We need the pressure housing for one section of a gear pump, 3,000 a year. Datum: mid-length, midway between the gear axes; y along the line of the axes, x to the suction side.

Inside run two gears with tips of 37.24, on axes at y = ±16. Between two 22 long bearing blocks, 37.26 across each lobe, they make a pack 73.88 long that needs 0.05 to 0.2 of end play. The back of each block carries a rubber compensation seal, whose ends press on the bore at the housing's end and can fill a broken edge of no more than 0.2. Flat, plain housings close both ends. At each end a 2 x 2 rubber ring seals the joint, on an oval of 23.5 radius about the axes. Four M10 bolts pass through at x = ±31, y = ±31. At each end two 6 mm dowels, 16 long, are held here at x = 13, y = ±43.5.

Hoses: G3/4 suction at +x, seat 33, full thread 16.5; G1/2 pressure at -x, seat 28, full thread 14.5. Flow reaches 48.6 l/min. Outlet oil peaks at 250 bar.

Every cross-section is the same apart from holes and grooves, so a solid extrusion is sawn a little long and its ends are milled flat to 74 ±0.03, which gives 0.12 of end play. A saw cut alone would neither hold the end play nor seal. Bores and dowel holes are cut in one set-up. The estimated peak stress is 190 MPa, still to be tested. That is about the yield of a heat-treated aluminium casting, so the alloy is 7075-T6, near 500.

The gear bores are 37.3, leaving 0.03 at the tips while the gears run central, and a 29 wide opening joins them. Outlet oil pushes the gears up to 0.045 towards the suction side, through the play of journals and blocks, so the tips cut a track some 0.015 deep there on the run-in stand; the pump is flushed after it. Flat pads 57 high and 90 apart give both hose seats full support. The taps run 4 past the full thread needed. Below them the holes narrow to 20 and 15, which keeps suction at 2.6 m/s and leaves about 3 mm between the G3/4 drilling and the gear bores.

Each end has a groove 3 wide and 1.6 deep, which squeezes the ring by 20%. Dowel holes are 5.98, to grip. The bore edges are broken by 0.2.

CAD program (build123d, mm):

```python
"""Front body."""

import math
from build123d import *

OFFSET = 16  # half the centre distance
AXES = DRIVE, DRIVEN = (0, OFFSET), (0, -OFFSET)
BORE_D, BORE_WAIST = 37.3, 29
BORE_CHAMFER = 0.2  # leads in the ends of the compensation seals, and is no more than they can fill
BOLT_PITCH, LOBE_R = 62, 10.5
CROWN_TOP, CROWN_R, CREASE_R = 52, 48, 3
BOLTS = [(x * BOLT_PITCH / 2, y * BOLT_PITCH / 2) for x, y in ((1, 1), (-1, 1), (-1, -1), (1, -1))]
BOLT_HOLE = 11
DOWELS = [(13, 43.5), (13, -43.5)]  # off centre, so that a body can't be fitted with its ports swapped
DOWEL_DRILL = 5.8
DOWEL_REAMED = 9
DOWEL_DRILLED = 10
DOWEL_PRESS = 5.98
DRILL_POINT = 140
FRONT_L = 74
PAD_W, PAD_H, PAD_FILLET = 90, 57, 1
RING_R = 23.5
RING_GROOVE_W = 3
RING_GROOVE_DEPTH = 1.6
OUTLET = dict(side=-1, d=20.96, pitch=1.814, core=19, thread=18.5, drilled=21.5, throat=15, rim=26)  # ISO 228 G1/2
INLET = dict(side=1, d=26.44, pitch=1.814, core=24.5, thread=20.5, drilled=23.5, throat=20, rim=32)  # ISO 228 G3/4


def turned(points, rounds=(), radius=0):
    """A solid of revolution about z through (r, z) points; the corners in rounds get a radius."""
    with BuildPart() as part:
        with BuildSketch(Plane.XZ) as section:
            with BuildLine():
                Polyline(*points, close=True)
            make_face()
            if rounds:
                fillet([section.vertices().sort_by_distance(corner)[0] for corner in rounds], radius)
        revolve(axis=Axis.Z)
    return part.part


def point_length(d, angle=DRILL_POINT):
    return d / 2 / math.tan(math.radians(angle / 2))


def dowel_hole(d):
    """A reamed hole down from z = 0, with the drilled hole and its point below."""
    return turned([(0, 0), (d / 2, 0), (d / 2, -DOWEL_REAMED), (DOWEL_DRILL / 2, -DOWEL_REAMED),
                   (DOWEL_DRILL / 2, -DOWEL_DRILLED), (0, -DOWEL_DRILLED - point_length(DOWEL_DRILL))])


def outline(grow=0):
    """The section that all housings share: four bolt lobes, flat sides, a crown above and below."""
    with BuildSketch() as sketch:
        with Locations((0, CROWN_TOP - CROWN_R), (0, CROWN_R - CROWN_TOP)):
            Circle(CROWN_R + grow)
        Rectangle(BOLT_PITCH, 4 * CROWN_TOP, mode=Mode.INTERSECT)
        with GridLocations(BOLT_PITCH, 0, 2, 1):
            SlotCenterToCenter(BOLT_PITCH, 2 * (LOBE_R + grow), rotation=90)
        fillet([v for v in sketch.vertices() if abs(v.X) < BOLT_PITCH / 2], CREASE_R - grow)
    return sketch.sketch


def body_section(pad_w=PAD_W):
    with BuildSketch() as sketch:
        add(outline())
        Rectangle(pad_w, PAD_H)
        fillet([v for v in sketch.vertices() if abs(v.Y) < PAD_H / 2 + 1 and abs(v.X) < PAD_W / 2 - 1], PAD_FILLET)
    return sketch.sketch


def gear_chamber(d=BORE_D):
    with BuildSketch() as sketch:
        with Locations(*AXES):
            Circle(d / 2)
        Rectangle(BORE_WAIST, 2 * OFFSET)
    return sketch.sketch


def ring(width):
    """The oval of a body seal or of its groove."""
    with BuildSketch() as sketch:
        SlotCenterToCenter(2 * OFFSET, 2 * RING_R + width, rotation=90)
        SlotCenterToCenter(2 * OFFSET, 2 * RING_R - width, rotation=90, mode=Mode.SUBTRACT)
    return sketch.sketch


def port_hole(port):
    core, throat = port["core"], port["throat"]
    return turned([(0, 0), (port["d"] / 2, 0), (port["d"] / 2, -port["thread"]), (core / 2, -port["thread"]),
                   (core / 2, -port["drilled"]), (throat / 2, -port["drilled"] - point_length(core - throat)),
                   (throat / 2, -PAD_W / 2), (0, -PAD_W / 2)])


length = FRONT_L

ends = [Plane.XY.offset(length / 2), Plane.XY.rotated((180, 0, 0)).offset(length / 2)]
with BuildPart() as body:
    extrude(body_section(), length / 2, both=True)
    extrude(gear_chamber(), length / 2, both=True, mode=Mode.SUBTRACT)
    chamfer([e for f in body.faces().filter_by(Plane.XY) for e in f.inner_wires()[0].edges()], BORE_CHAMFER)
    with Locations(*BOLTS):
        Hole(BOLT_HOLE / 2)
    with BuildSketch(*ends):
        add(ring(RING_GROOVE_W))
    extrude(amount=-RING_GROOVE_DEPTH, mode=Mode.SUBTRACT)
    with Locations(*ends), Locations(*DOWELS):
        add(dowel_hole(DOWEL_PRESS), mode=Mode.SUBTRACT)
    for port in (INLET, OUTLET):
        with Locations(Location((port["side"] * PAD_W / 2, 0, 0), (0, port["side"] * 90, 0))):
            add(port_hole(port), mode=Mode.SUBTRACT)

result = body.part
```
